In an upright tube furnace the quartz tube stands in a bottom flange on a small shelf, and this part carries the shelf from the rear column. The column's flat face is 118 mm behind the tube's axis and has two M5 threads, 34 mm either side of centre. The shelf is a tray with upright side walls, 95.6 mm wide outside. Each wall has two M5 threads level with the column's, 42 and 66 mm behind the axis, and its screws go in from the side. The tube passes the heater's necks with only 1 mm of room all round, so at assembly a fitter must be able to shift the shelf fore and aft, and by 4 mm up or down. Tube, flanges and valves weigh about 3.5 kg, centred close to the tube's axis. The place is dry and below the heater. Output is 300 furnaces a year, with one of these in each.

Two adjustments are asked for, at right angles, and each gets its own face. I fold a fork from 3 mm S235: a foot on the column and two arms that reach 100 mm forward, with the shelf between them.

The foot has upright slots, 5.5 mm wide, that give 4 mm up and down. Each arm has one level slot 48 mm long for both shelf screws, which gives about 9 mm each way. The arms are 96 mm apart inside, so the shelf slides with 0.2 mm a side for paint.

The load tips the fork about its lower edge with 35 N × 118 mm = 4.1 N·m. The fork is 38 mm high, so even when it is set 4 mm up, the column screws sit 15 mm above that edge and share 4.1 N·m / 15 mm = 273 N, little for two M5. The arms stand on edge, so they hardly bend.

The arms stop 18 mm behind the tube's axis, just in front of the slots. Laser and press brake make the whole fork from one blank.

The model, in OpenSCAD:

```openscad
// Lower bracket.

$fn = 96;

PLATE = 3;  // thickness of the sheet
CLEAR_5 = 5.5;  // clearance hole
BODY_D = 230;
BACK = BODY_D / 2;
COLUMN_Y = BACK + PLATE;  // its front face
COLUMN_HOLE_X = 34;
LOWER_W = 102;
LOWER_H = 38;
LOWER_FRONT = 18;
LOWER_SLOT = [30, 78];
SET_UPRIGHT = 8;
END_R = 1.5;  // corners of the cheeks' free ends
BOTH = [-1, 1];
eps = 0.01;

half = LOWER_W / 2;


// A slot along x; travel is the distance between its end centres.
module slot(travel, d) {
    hull()
        for (s = BOTH)
            translate([s * travel / 2, 0])
                circle(d = d);
}


// The area within the fork, rounded at the two bends.
module fork_outline(inset, radius, front) {
    hull() {
        for (s = BOTH)
            translate([s * (half - inset - radius), COLUMN_Y - inset - radius])
                circle(radius);
        translate([-(half - inset), front])
            square([2 * (half - inset), 1]);
    }
}


// The section of the bent sheet, open to the front.
module folded() {
    difference() {
        fork_outline(0, 2 * PLATE, LOWER_FRONT - eps);
        fork_outline(PLATE, PLATE, LOWER_FRONT - 2 * eps);
    }
}


// The cheek seen from the side: y to the right, z up.
module cheek() {
    difference() {
        hull() {
            for (s = BOTH)
                translate([LOWER_FRONT + END_R, s * (LOWER_H / 2 - END_R)])
                    circle(END_R);
            translate([COLUMN_Y, -LOWER_H / 2])
                square([1, LOWER_H]);
        }
        translate([(LOWER_SLOT[0] + LOWER_SLOT[1]) / 2, 0])
            slot(LOWER_SLOT[1] - LOWER_SLOT[0] - CLEAR_5, CLEAR_5);
    }
}


// It stands on the column's face; the slots in foot and cheek line the tube up.
module lower_bracket() {
    difference() {
        intersection() {
            linear_extrude(LOWER_H + 2 * eps, center = true)
                folded();
            rotate([90, 0, 90])
                linear_extrude(LOWER_W + 2 * eps, center = true)
                    cheek();
        }
        for (s = BOTH)
            translate([s * COLUMN_HOLE_X, COLUMN_Y - PLATE / 2, 0])
                rotate([90, 0, 0])
                    linear_extrude(PLATE + 2 * eps, center = true)
                        rotate(90)
                            slot(SET_UPRIGHT, CLEAR_5);
    }
}


lower_bracket();
```
